- Back and two side walls of a housing round a hydraulic valve bank, on the side of a lifter's mast.
- Datum: x from the front wall's outer face, y out from the mast, z from the housing's bottom.
- The bank is 260 mm wide, reaches 230 mm out, and stands from z 90 to 265. It weighs 16 kg. Hoses leave downward.
- M8 bolts pass through bank and back into the mast at (x, z) = (45, 105), (130, 105), (65, 250), (165, 250).
- A hose manifold hangs outside the rear wall on M6 screws at (y, z) = (44, 235) and (196, 235).
- The cover closes the open side away from the mast, at y 256, and wraps round the rear corner, with M6 screws at y 239, z 19 and 281.
- Separate top and floor sheets get welded in.
- Rain. 150 a year.

Three walls come from one laser-cut blank with two bends. Top and floor are separate sheets, which keeps the bending simple.

The box is 305 mm wide, 300 mm high and 256 mm deep. That encloses the bank and leaves 90 mm below it for the hoses. The rear wall ends 2 mm short, to make room for the bend of the cover.

DC01 sheet of 3 mm is enough, because the bank's bolts pass through the back into the mast and the sheet doesn't carry its 16 kg. The thickness also holds pressed-in M6 nuts. Four holes in the rear wall take them, two for the manifold and two for the cover, so nobody has to hold a nut inside a box full of hoses.

The model, in CadQuery:

```python
"""Valve box. x and z are the whole machine's: the front wall's outer face is at x = 1575 and the bottom at z = 655; y = 0 is the mast's face."""

import cadquery as cq

T3 = 3.04
CLEAR = {3: 3.4, 5: 5.5, 6: 6.6, 8: 9, 10: 11, 12: 13.5, 16: 17.5}  # clearance holes
CLINCH = (8.75, 11, 4)  # M6 self-clinching nut: hole, body, height
MAST_HALF = 60
HOOD_BEND = 2
VALVE_BOX = ((1575, 1880), 256, (655, 955))
BOX_BEND = 3
COVER_INSET = (22, 19)
VALVE_BOLTS = [(1620, 760), (1705, 760), (1640, 905), (1740, 905)]
THROTTLE_AT = (142, 890)
THROTTLE_PITCH = 38
THROTTLE_BOLTS = (-THROTTLE_PITCH, 3 * THROTTLE_PITCH)
LAP_SCREW = 17

(front, rear), depth, (low, high) = VALVE_BOX
rear_depth = depth - HOOD_BEND  # room at the rear for a cover's bend

throttle_bolts = [(THROTTLE_AT[0] - MAST_HALF + y, THROTTLE_AT[1]) for y in THROTTLE_BOLTS]
lap_screws = [(depth - LAP_SCREW, z) for z in (low + COVER_INSET[1], high - COVER_INSET[1])]

# The box's back, front and rear
walls = (
    cq.Workplane("XY", origin=(0, 0, low))
    .polyline([
        (front, depth),
        (front, 0),
        (rear, 0),
        (rear, rear_depth),
        (rear - T3, rear_depth),
        (rear - T3, T3),
        (front + T3, T3),
        (front + T3, depth),
    ])
    .close()
    .extrude(high - low)
    .edges("|Z").edges(">>Y[1]").fillet(BOX_BEND)
    .edges("|Z").edges("<Y").fillet(BOX_BEND + T3)
)

result = (
    walls
    .copyWorkplane(cq.Workplane("XZ"))
    .pushPoints(VALVE_BOLTS)
    .hole(CLEAR[8])
    .copyWorkplane(cq.Workplane("YZ", origin=(rear, 0, 0)))
    .pushPoints(throttle_bolts + lap_screws)
    .hole(CLINCH[0], 5)
)
```
